A satellite receiver with a built-in compass has to stand clear of the power leads in a drone's arm, and this part carries it. Measured up from the arm's axis, a clamp on the arm offers an upright socket from 23 to 53 mm, 5.1 mm wide at its floor and 5.6 mm at its mouth. The receiver weighs 45 g, has a 5.1 mm bore 14 mm deep in its underside, and its body should sit at least 100 mm above the axis. Allow 10 g of shaking, rain and spray; both joints may be bonded. One goes on each machine, 1,000 a year.

Both neighbours' bores are 5.1 mm at their narrowest, so a 5 mm round rod fits them and leaves at least 0.05 mm all round for adhesive. It must not be magnetic, because a compass sits on its end. That rules out ordinary steel.

At 10 g the receiver pushes sideways with 4.4 N, about 75 mm above the socket: 0.33 N m, or 27 MPa in a solid 5 mm rod. Aluminium 7075-T6 carries this easily. A tube this thin would save only a few grams.

The rod is 104 mm long. It fills the 30 mm socket and the receiver's 14 mm bore, and leaves 60 mm free between them. The receiver's body then sits about 121 mm above the arm's axis. Sawing to length is the only shaping; tumbling takes off the burrs and anodising protects it from spray.

The model, in OpenSCAD:

```openscad
// Mast.

$fn = 96;

MAST_D = 5;
MAST_FROM = 23;
MAST_TO = 127;

translate([0, 0, MAST_FROM])
    cylinder(h = MAST_TO - MAST_FROM, d = MAST_D);
```
